- Guides the lifting deck of a cart-carrying robot and takes its side loads, so that the lifting screws don't.
- All heights are above the floor.
- Bush: bronze, 20 mm bore, fixed from 217 to 267 mm, with a rubber wiper on top.
- Deck carrier: 4 mm steel plate with a 12.3 mm hole and an M6 screw from above. Its underside travels from 304 to 358 mm, hard stops included.
- Stop collar: hangs under the post on an M8 screw, and must meet the bush's underside exactly when the carrier reaches 358 mm.
- The post is put in from above, through the bush.
- Side load from braking: about 115 N at the carrier.
- Dust and some drips; many lifts a day.
- 80 a year.

The top stop fixes the length: from 358 mm down to the bush's underside at 217 mm is 141 mm. The whole 50 mm of bush is then in use at every height.

At full lift the load acts 91 mm above the bush. That is 10.5 Nm, only about 13 MPa in a 20 mm post, so wear and stiffness matter more than strength. I turn it from C45, harden the shank by induction and grind it to 19.94 mm, for 0.06 mm of play in the bronze.

The shank keeps one diameter all along. It can be dropped in from above, and no shoulder can land on the bush. A 12 mm spigot, 3.5 mm high, centres it in the carrier and stays just below the plate's top, so that the M6 screw clamps the plate and not the spigot. The lower end is tapped M8 for the collar.

The model, in build123d:

```python
"""Guide post. z = 0 is the shoulder that meets the carrier's underside, 306 mm above the floor at the bottom of the stroke."""

import math
from build123d import *

DECK_TOP = 320
DECK_T = 10
CARRIER_T = 4
DECK_UNDER = DECK_TOP - DECK_T
CARRIER_UNDER = DECK_UNDER - CARRIER_T
FRAME_TOP = 217
STROKE, OVERTRAVEL = 50, 2  # the limit sensors end the stroke; the hard stops lie that much beyond
SPIGOT_H = 3.5
GUIDE_D = 20
GUIDE_SPIGOT = 12
POST_L = CARRIER_UNDER - FRAME_TOP + STROKE + OVERTRAVEL
THREAD_PITCH = {3: 0.5, 4: 0.7, 5: 0.8, 6: 1, 8: 1.25}
CORE = {3: 2.5, 4: 3.3, 5: 4.2, 6: 5, 8: 6.8}


def chamfered(profile):
    """The corners of a turned profile; a third number breaks that corner."""
    points = []
    for k, (r, z, *size) in enumerate(profile):
        for other in (profile[k - 1], profile[(k + 1) % len(profile)]) if size else ():
            step = size[0] / math.dist((r, z), other[:2])
            points.append((r + (other[0] - r) * step, z + (other[1] - z) * step))
        points += [] if size else [(r, z)]
    return points


def half_section(profile):
    with BuildSketch(Plane.XZ) as sketch:
        Polygon(*chamfered(profile), align=None)
    return sketch.sketch


def blind_thread(d, mouth, depth):
    """Profile of a tapped hole, from its mouth to the drill's point; depth is negative downward."""
    way = math.copysign(1, depth)
    floor = mouth + depth + way * 3 * THREAD_PITCH[d]
    return [(d / 2, mouth), (d / 2, mouth + depth), (CORE[d] / 2, mouth + depth), (CORE[d] / 2, floor), (0, floor + way * 0.3 * CORE[d])]


POST_R = GUIDE_D / 2 - 0.03  # one diameter all along: no shoulder comes down on the bush
GUIDE_POST_PROFILE = [*blind_thread(8, -POST_L, 18)[::-1], (POST_R, -POST_L, 1), (POST_R, 0, 0.5),
                      (GUIDE_SPIGOT / 2, 0), (GUIDE_SPIGOT / 2, SPIGOT_H, 0.5), *blind_thread(6, SPIGOT_H, -14)]

with BuildPart() as post:
    revolve(half_section(GUIDE_POST_PROFILE), Axis.Z)

result = post.part
```
